Where a welding torch cable about 40 mm thick enters a robot's hollow wrist, it rubs on metal edges each time the wrist bends. The wrist needs a smooth rim round the hole and a shield on the wall beside it. Datum is the hole's axis and the flat top of the wrist's ring. A turning neck of 50 mm diameter, through whose 45 mm bore the cable runs, stands 4 mm above that top. The wall is flat, 29 mm from the axis, and rises from the ring; a cap and a gauge hole in it, from 57 mm up, must stay open. M3 threads are at 37 mm radius, at 10°, 90° and 170°, the wall being at 270°. The part sees spatter and is replaced when worn. 300 a year, besides spares.

This is a wearing part with a thin upright shield on a curved rim, in small numbers. Printed in PA12 powder it needs no tool and no draft, and nylon slides well against a cable's sheath.

The rim is 6 mm high, 2 mm above the turning neck. Its bore is 52 mm, 1 mm clear of the neck all round, and its outer edge is rounded by 2 mm. On the wall's side it is cut straight.

Such a rim alone would not keep the cable off metal: the mouth of the neck lies 3.5 mm further in than the rim's bore, so a bending cable would rub on the neck first. A lip therefore reaches in over the neck, 43 mm in bore and from 5 to 10 mm above the ring. It stands 1 mm above the neck and 1 mm further in than its mouth, and leaves a 40 mm cable 1.5 mm all round. Its upper edges are rounded by 3 mm, and its lower inner edge by 1 mm. Beyond 33 mm radius the rim stays 6 mm high for the screw heads.

The shield is 58 mm wide and 2.5 mm thick and stands 0.5 mm off the wall. It ends 54 mm up, below the gauge hole and cap. A thin plate that high would bend when the cable drags on it, so a 4 mm rib stiffens each edge, 18.5 mm deep at the foot and tapering upward. Three M3 screws through the rim hold the part.

The model, in FreeCAD:

```python
"""Cable guard. The rim and the shield that the torch cable rubs on; z = 0 on the wrist's ring."""

import math
import FreeCAD as App
import Part
from FreeCAD import Vector


def polar(r, angle):
    return Vector(r * math.cos(math.radians(angle)), r * math.sin(math.radians(angle)), 0)


def corners(*points):
    """The face of a polygon whose corners (x, y, z, radius) are rounded."""
    found = []
    for a, b, c in zip(points[-1:] + points[:-1], points, points[1:] + points[:1]):
        corner = Vector(*b[:3])
        into = (Vector(*a[:3]) - corner).normalize()
        away = (Vector(*c[:3]) - corner).normalize()
        r = b[3] if len(b) > 3 else 0
        half = into.getAngle(away) / 2
        reach = r / math.tan(half)
        middle = corner + (into + away).normalize() * (r / math.sin(half) - r)
        found.append((corner + into * reach, middle, corner + away * reach, r))
    edges = []
    for (start, middle, end, r), after in zip(found, found[1:] + found[:1]):
        if r > 0:
            edges.append(Part.Arc(start, middle, end).toShape())
        edges.append(Part.makeLine(end, after[0]))
    return Part.Face(Part.Wire(edges))


def turned(*profile):
    """A profile of corners (radius, w) or (radius, w, rounding), revolved."""
    face = corners(*[(p[0], 0, *p[1:]) for p in profile])
    return face.revolve(Vector(0, 0, 0), Vector(0, 0, 1), 360)


CLEAR = {3: 3.4, 4: 4.5, 5: 5.5, 6: 6.6, 8: 9, 10: 11, 16: 18}

HOOD_WALL = 2.5
WRIST_IN = -28
GUARD_SCREWS, GUARD_T = [polar(37, a) for a in (10, 90, 170)], 6
LIP_BORE, LIP_UNDER, LIP_TOP = 43, 5, 10  # the lip keeps the cable off the turning neck, which has a bore of 45 and ends at z = 4

wall = WRIST_IN - 0.5
guard = turned((26, 0), (45, 0), (45, GUARD_T, 2), (33, GUARD_T), (33, LIP_TOP, 3), (LIP_BORE / 2, LIP_TOP, 3), (LIP_BORE / 2, LIP_UNDER, 1), (26, LIP_UNDER))
guard = guard.cut(Part.makeBox(100, wall + 50, LIP_TOP + 1, Vector(-50, -50, 0)))

ribs = [
    corners((x, wall, 0), (x, -10, 0), (x, -10, GUARD_T), (x, wall + 4, 54, 2), (x, wall, 54)).extrude(Vector(4, 0, 0))
    for x in (-29, 25)
]
shield = Part.makeBox(58, HOOD_WALL, 54 - GUARD_T, Vector(-29, wall, GUARD_T))  # the shield stands on the rim
guard = guard.multiFuse(ribs + [shield]).removeSplitter()

for p in GUARD_SCREWS:
    guard = guard.cut(Part.makeCylinder(CLEAR[3] / 2, GUARD_T, p))

result = guard
Part.show(result)
```
